This is the outer, folding half of a drone's spray boom. Distances are from the fold axis, in mm.

1. Its inner end is bonded into a knuckle with a 20.1 bore, from 19 to 45, and set by an upright 3 mm pin at 32.
2. Two atomisers of about 0.25 kg hang on it at 175 and 850. Their heads have 20.1 bores, slide on from the tip and are held by upright M4 bolts. The outer one reaches to 884.
3. A 3 mm lead for each atomiser enters from below at about 100, through a grommet for a 10 mm hole. It leaves downward within 15 mm of the atomiser's axis, inboard, through a like grommet.
4. In a firm touchdown the wing whips with about six times its weight: some 16 N m at 100.
5. Crop chemicals. 200 a year.

A plain tube of 20 fits every seat, lets the atomisers slide on, and hides the leads. With a 1 mm wall it weighs about 145 g.

The weak place is the first lead hole, at 100, since it lies underneath, where the tube is strained most. With the 10 mm hole cut out, about 160 mm³ of section modulus remains, so 16 N m gives 100 MPa, and about three times that at the hole's edge. 7075-T6 yields near 500 and stands it; ordinary 6061-T6, at about 240, would not. Repeated hard landings could still start a crack there, so this needs a fatigue test.

The other lead holes are 12.5 inboard of each atomiser, where the moment is smaller, and pierce only the lower wall. The tube runs from 19 to 887, just past the outer atomiser. It is sawn, drilled in a jig and anodised.

The model, in CadQuery:

```python
"""Boom wing. Here x counts from the drone's middle, so the fold axis lies at x = 345; z points up."""

import cadquery as cq

CLEAR = {2.5: 2.9, 3: 3.4, 4: 4.5, 5: 5.5, 6: 6.6, 12: 12.3}
DOWEL_D = 3
TUBE_D = 20
TUBE_WALL = 1
BOOM_FOLD_X = 345
BOOM_END = 1232
KNUCKLE_SEAT = 19
KNUCKLE_PIN_X = -32
NOZZLE_X = (520, 1195)
WIRE_HOLE = 10
WIRE_BACK_X = 445
WIRE_DROP = 12.5


def bore(at, d, depth):
    return cq.Workplane("XY", origin=at).circle(d / 2).extrude(-depth)


def cross_bore(at, d, length):
    """A hole that reaches equally far to both sides of at."""
    return cq.Workplane("XY", origin=at).circle(d / 2).extrude(length / 2, both=True)


def tube(d, wall, start, end):
    """A length of tube along x."""
    return (
        cq.Workplane("YZ", origin=(start, 0, 0))
        .circle(d / 2)
        .circle(d / 2 - wall)
        .extrude(end - start)
    )


boom = (
    tube(TUBE_D, TUBE_WALL, BOOM_FOLD_X + KNUCKLE_SEAT, BOOM_END)
    .cut(cross_bore((BOOM_FOLD_X - KNUCKLE_PIN_X, 0, 0), DOWEL_D, 2 * TUBE_D))
    .cut(bore((WIRE_BACK_X, 0, 0), WIRE_HOLE, TUBE_D))
)
for x in NOZZLE_X:
    boom = boom.cut(cross_bore((x, 0, 0), CLEAR[4], 2 * TUBE_D))
    boom = boom.cut(bore((x - WIRE_DROP, 0, 0), WIRE_HOLE, TUBE_D))

result = boom
```
